Three beaters of a drumming toy each end in a ball that drops on the table. Two of these pieces make one ball.

Distances are from the ball's centre, along the rod.
- Rod: ABS, 4.4 mm across, necked to 4.0 mm from 14.8 down to 5.1 mm; then a 4.8 mm bead to 3.3 mm.
- The ball must not come off the rod, even if the joint between them fails.
- It falls 42 mm and lands at about 0.9 m/s, some 100 times a minute.
- A small motor lifts three at once, so a finished ball may weigh 2 g at most.
- Children handle it: no sharp seam.
- Six per toy, 600,000 a year; both pieces of a ball should come from the same tool.

A solid ABS ball of this size would sink as it cools and weigh about 2.4 g. Two hollow halves with a 2.4 mm wall make a ball of 16.2 mm and about 1.6 g.

The halves close round the rod's neck. The bead is then inside the hollow and wider than the 4.04 mm bore, so the ball stays on even if its glue on the rod lets go. That holds only while the seam holds: the lip does not latch, and if the seam's glue fails too, the halves drop off as small parts that a child could swallow. So the seam must be bonded with ABS solvent cement along its whole length, lip and collar included, and finished balls from each batch pulled to prove it. A 6 mm collar runs up to the end of the neck at 14.8 mm and steadies the ball on the rod.

One tool serves both halves because the seam repeats itself when turned over. One side has a lip 1 mm high, and the other a rebate with 0.05 mm of play. The lip aligns the halves and gives the glue a longer joint.

It is moulded in ABS, parted at the seam and gated into the thick wall.

CAD program (CadQuery, mm):

```python
"""Ball half. Two alike close round the rod's neck; the ball is hollow"""

import math

import cadquery as cq

BALL_D = 16.2
BALL_WALL = 2.4
COLLAR_D = 6
COLLAR_END = 14.8
NECK_D = 4

r, hollow, lip = BALL_D / 2, BALL_D / 2 - BALL_WALL, 1.1
collar, neck, rounding = COLLAR_D / 2, NECK_D / 2 + 0.02, 0.5

half = (
    cq.Workplane("XY")
    .moveTo(0, -r)
    .threePointArc((r, 0), (collar, math.sqrt(r**2 - collar**2)))
    .lineTo(collar, COLLAR_END - rounding)
    .tangentArcPoint((collar - rounding, COLLAR_END), relative=False)
    .lineTo(neck, COLLAR_END)
    .lineTo(neck, math.sqrt(hollow**2 - neck**2))
    .threePointArc((hollow, 0), (0, -hollow))
    .close()
    .revolve(180, (0, 0, 0), (0, -1, 0))
)


def arc(side, play):
    """Solid: the part of a ring on one side of the ball, from the parting plane."""
    height = -side * (1 + 2 * play)
    inner = 3 - play
    ring = (
        cq.Workplane("XY")
        .circle(hollow + lip + play)
        .circle(hollow - play * 10)
        .extrude(height)
    )
    return ring.intersect(
        cq.Workplane("XY")
        .moveTo(side * (inner + r) / 2, 0)
        .rect(r - inner, 2 * r)
        .extrude(height)
    )


# A lip on one side enters the rebate on the other half's
half = half.union(arc(1, 0)).cut(arc(-1, 0.05))

result = half
```
